- Job: the bottom tray of a desk keyboard. It carries the circuit board and takes key forces to the desk.
- Datum: a point on the board's underside, 7.7 mm above the desk; the board rises 2° to the rear (+y).
- Board: x ±142, y −47 to 48. Parts hang 1.8 mm below it; strips at y ±9.5 and ±28.6 are bare.
- Screws, 2 x 8 with 4 mm heads, pass up through the board and bite from 1.6 mm above datum: x −123.8, −28.6, 47.6, 104.8 at y 40.7; 138.1 at 21.7; −114.3, −52.4, 23.8, 81 at 2.6; −119.1, −71.4, −23.8, 47.6, 119.1 at −35.5.
- Rim: stands on the edge, 294.8 x 103.8, 7 mm above the desk; its ribs are grooved 1.5 wide, 2 high, outer faces 292.4 x 101.4.
- USB shell, 8.94 x 3.26, under the board: mouth at x −9.2, y 48.2. Plug body 12.35 x 6.5.
- Six rubber feet, 8 x 20 x 2.
- Loads: 50 N down on any key, 45 N up.
- 60,000 a year.

Key forces arrive anywhere on the board, so the tray supports it along its bare strips rather than only at the screws. Four 1.2 mm ribs run the full length there, and short wall ribs catch 1.4 mm of the front and rear edges. Cross ribs stop 2.4 mm below the board, clear of the 1.8 mm parts.

I choose injection-moulded ABS, with a 2 mm floor and bevel and thin drafted ribs. The fourteen 7.4 mm bosses are hollow from below: each leaves a 1.8 mm seat for the screw head, which avoids a thick lump and hides the head.

A lip 1.1 mm thick and 1.8 mm high enters the rim's grooves with 0.2 mm of play on each side and places the rim. At the rear, a saddle sits 0.12 mm under the USB shell to take knocks, and a notch 13.2 mm wide forms the lower part of the plug's port. Shallow recesses locate the feet, leaving them 1.5 mm proud.

The part in FreeCAD (millimetres):

```python
"""Case. The origin lies 6.6 mm above the brief's datum, and z is square to the board."""

import FreeCAD as App
import Part
from FreeCAD import Vector
from math import cos, radians, tan

PITCH = 19.05
TILT, DECK_HEIGHT = 2, 14.3
DECK = App.Placement(Vector(0, 0, DECK_HEIGHT), App.Rotation(Vector(1, 0, 0), TILT))
DESK = DECK.inverse()
DRAFT, RIB_DRAFT, STEEP_DRAFT = 1, 0.6, 3
LENGTH, WIDTH, CORNER = 297, 106, 5
RIM_Z, RIM_W, RIM_CHAMFER, WELL_R, WALL_DRAFT = 6, 4.4, 1.4, 1, 4
CHAMFER_Z = RIM_Z - RIM_CHAMFER
FLOOR_T, UNDERCUT, BLEND = 2, 7, 3  # the bevelled underside
FLOOR_Z, CREASE_Z = 1.5, 7  # above the desk
LIP_INSET = 2.5
LIP_T = 1.1
LIP_H = 1.8
BOSS_D, SEAT_T, HEAD_ROOM_D, SCREW_HOLE_D = 7.4, 1.8, 4.8, 2.6
RIB_T, CROSS_RIB_Z, EDGE_SEAT = 1.2, -9, 1.4
ALLEYS = [PITCH * (k - 1.5) for k in range(4)]  # ribs lie between the rows
CROSS_RIBS = [PITCH * k for k in (-6.5, -4, -1.5, 0.5, 2.5, 5.5)]
FRONT_SEATS = [PITCH * k for k in (-6.25, -3.75)] + CROSS_RIBS[2:]  # clear of the front row's diodes
GAP_Y = 2.6  # screws stand beside a key, so far behind its middle
SCREW_GAPS = {2: (-6.5, -1.5, 2.5, 5.5), 1: (7.25,), 0: (-6, -2.75, 1.25, 4.25), -2: (-6.25, -3.75, -1.25, 2.5, 6.25)}  # in pitches
SCREWS = [(PITCH * k, PITCH * row + GAP_Y) for row, gaps in SCREW_GAPS.items() for k in gaps]
PORT_W, PORT_H, PORT_R = 13.2, 7.2, 1  # clears a USB Type-C plug body of 12.35 x 6.5
SADDLE_W, SADDLE_H = 9.4, 3.5  # cradles the receptacle's shell
SPRUE, SPRUE_LAND_D = (CROSS_RIBS[3], 43, -14.5), 6  # under a rib, where the floor lies lowest along the pull
FOOT_W, FOOT_L, FOOT_T, FOOT_R = 8, 20, 2, 2
FEET = [(x, y) for y in (-33, 33) for x in (-131.5, 0, 131.5)]  # clear of the screws' pockets
BOARD_FRONT = -47
BOARD_REAR = 48
BOARD_T = 1.6
BOARD_TOP = -5  # MX standard
BOARD_Z = BOARD_TOP - BOARD_T
SHELL_H = 3.26
PORT_X, PORT_Y, PORT_Z = -9.2, 48.2, BOARD_Z - SHELL_H / 2  # the middle of its mouth
DOWN = Vector(0, 0, -1)


def level(z):
    """The plane so far above the desk."""
    return App.Placement(Vector(0, 0, (z - DECK_HEIGHT) / cos(radians(TILT))), DESK.Rotation)


def outline(inset):
    """Length, width and corner radius of a rounded rectangle that lies so far inside the case's edge."""
    return LENGTH - 2 * inset, WIDTH - 2 * inset, RIM_W + WELL_R - inset


def rounded(length, width, radius, plane):
    """A rectangle with rounded corners."""
    x, y = length / 2 - radius, width / 2 - radius
    arcs = [
        Part.makeCircle(radius, Vector(cx, cy, 0), Vector(0, 0, 1), start, start + 90)
        for cx, cy, start in ((x, y, 0), (-x, y, 90), (-x, -y, 180), (x, -y, 270))
    ]
    edges = []
    for k in range(4):
        edges.append(Part.makeLine(arcs[k - 1].Vertexes[-1].Point, arcs[k].Vertexes[0].Point))
        edges.append(arcs[k])
    wire = Part.Wire(edges)
    wire.Placement = plane
    return wire


def tapered(length, width, radius, plane, height, taper):
    """A block on a rounded rectangle, which narrows away from the plane, or widens if the taper is negative."""
    step = abs(height) * tan(radians(taper))
    end = plane.multiply(App.Placement(Vector(0, 0, height), App.Rotation()))
    return Part.makeLoft(
        [
            rounded(length, width, radius, plane),
            rounded(length - 2 * step, width - 2 * step, radius - step, end),
        ],
        True,
        True,
    )


def case_body(inset=0):
    """The case's form below the rim's chamfer, or the form that lies so far inside it; its floor is level with the desk."""
    lean = (DECK_HEIGHT + CHAMFER_Z - CREASE_Z) * tan(radians(WALL_DRAFT))
    sections = [
        (level(FLOOR_Z + inset), UNDERCUT + inset / 2),
        (level(CREASE_Z + inset / 2), lean + inset),
        (App.Placement(Vector(0, 0, CHAMFER_Z), App.Rotation()), inset),
    ]
    wires = [
        rounded(LENGTH - 2 * step, WIDTH - 2 * step, CORNER - inset, plane)
        for plane, step in sections
    ]
    body = Part.makeLoft(wires, True, True)
    edges = [
        e
        for e in body.Edges
        if e.BoundBox.ZMax < CHAMFER_Z - 1
        and abs(e.tangentAt((e.FirstParameter + e.LastParameter) / 2).z) < 0.1
    ]
    return body.makeFillet(BLEND - inset, edges)


def tray_lip(play=0):
    """The lip round the tray's edge, which stands inside the side wall, or the room for it."""
    base = level(CREASE_Z)
    outer = tapered(*outline(LIP_INSET - play), base, LIP_H + play, STEEP_DRAFT)
    inner = tapered(*outline(LIP_INSET + LIP_T + play), base, LIP_H + play, -STEEP_DRAFT)
    return outer.cut(inner)


def port():
    """The opening for the Type-C plug's body, which widens outward."""
    mouth = App.Placement(Vector(PORT_X, PORT_Y, PORT_Z), App.Rotation(Vector(1, 0, 0), -90))
    return tapered(PORT_W, PORT_H, PORT_R, mouth, 40, -DRAFT)


def rib_row(xs, width, y_min, y_max, top=BOARD_Z):
    """Ribs of one size, side by side, which thicken downward from their top."""
    spread = DECK_HEIGHT * tan(radians(RIB_DRAFT))
    row = []
    for x in xs:
        wires = []
        for grow, z in ((spread, top - DECK_HEIGHT), (0, top)):
            x1, x2 = x - width / 2 - grow, x + width / 2 + grow
            y1, y2 = y_min - grow, y_max + grow
            wires.append(
                Part.makePolygon(
                    [Vector(x1, y1, z), Vector(x2, y1, z), Vector(x2, y2, z), Vector(x1, y2, z), Vector(x1, y1, z)]
                )
            )
        row.append(Part.makeLoft(wires, True, True))
    return row


outside, inside, mid_wall, edge, opening = case_body(), case_body(FLOOR_T), case_body(FLOOR_T / 2), tray_lip(), port()

# the ribs end within the lip
rib_length, rib_width, _ = outline(LIP_INSET + LIP_T / 2)
rib_end = rib_width / 2

boss_foot_r = BOSS_D / 2 + DECK_HEIGHT * tan(radians(RIB_DRAFT))
parts = [Part.makeCone(BOSS_D / 2, boss_foot_r, DECK_HEIGHT, Vector(x, y, BOARD_Z), DOWN) for x, y in SCREWS]
# wall ribs carry the board's front and rear edges
parts += rib_row(FRONT_SEATS, RIB_T, -rib_end, BOARD_FRONT + EDGE_SEAT)
parts += rib_row(CROSS_RIBS, RIB_T, BOARD_REAR - EDGE_SEAT, rib_end)
# the saddle takes a push on the plug, and shuts the port behind the receptacle's mouth
parts += rib_row([PORT_X], PORT_W + 2 * RIB_T, PORT_Y - RIB_T, rib_end)
for y in ALLEYS:
    parts += rib_row([0], rib_length, y - RIB_T / 2, y + RIB_T / 2)
parts += rib_row(CROSS_RIBS, RIB_T, ALLEYS[0], rib_end, CROSS_RIB_Z)
ribs = parts[0].multiFuse(parts[1:]).removeSplitter().common(mid_wall)

above_crease = Part.makeBox(2 * LENGTH, 2 * WIDTH, 2 * DECK_HEIGHT, Vector(-LENGTH, -WIDTH, 0))
above_crease.Placement = level(CREASE_Z)
sprue_land = Part.makeCylinder(SPRUE_LAND_D / 2, FLOOR_T / 2, Vector(*SPRUE))  # a land for the sprue
head_room_r = HEAD_ROOM_D / 2 + DECK_HEIGHT * tan(radians(DRAFT))
head_room = [
    Part.makeCone(HEAD_ROOM_D / 2, head_room_r, DECK_HEIGHT, Vector(x, y, BOARD_Z - SEAT_T), DOWN)
    for x, y in SCREWS
]
screw_holes = [
    Part.makeCylinder(SCREW_HOLE_D / 2, SEAT_T + 1, Vector(x, y, BOARD_Z), DOWN)
    for x, y in SCREWS
]
feet = [
    tapered(
        FOOT_W + 0.4,
        FOOT_L + 0.4,
        FOOT_R + 0.2,
        DESK.multiply(App.Placement(Vector(x, y, FOOT_T), App.Rotation())),
        -FOOT_T,
        -10,
    )
    for x, y in FEET
]
# the receptacle drops into the saddle
saddle = Part.makeBox(
    SADDLE_W,
    2 * RIB_T,
    1.5 * SADDLE_H,
    Vector(PORT_X - SADDLE_W / 2, PORT_Y - 2 * RIB_T, PORT_Z - SADDLE_H / 2),
)
saddle = saddle.makeFillet(
    SADDLE_H / 2,
    [e for e in saddle.Edges if e.BoundBox.ZMax < PORT_Z and e.BoundBox.YLength > RIB_T],
)

case = (
    outside.cut(above_crease)
    .fuse(sprue_land)
    .cut(inside)
    .fuse(edge)
    .fuse(ribs)
    .removeSplitter()
    .cut(head_room)
    .cut(screw_holes)
    .cut(feet)
    .cut(opening)
    .cut(saddle)
    .removeSplitter()
)

result = case
Part.show(result)
```
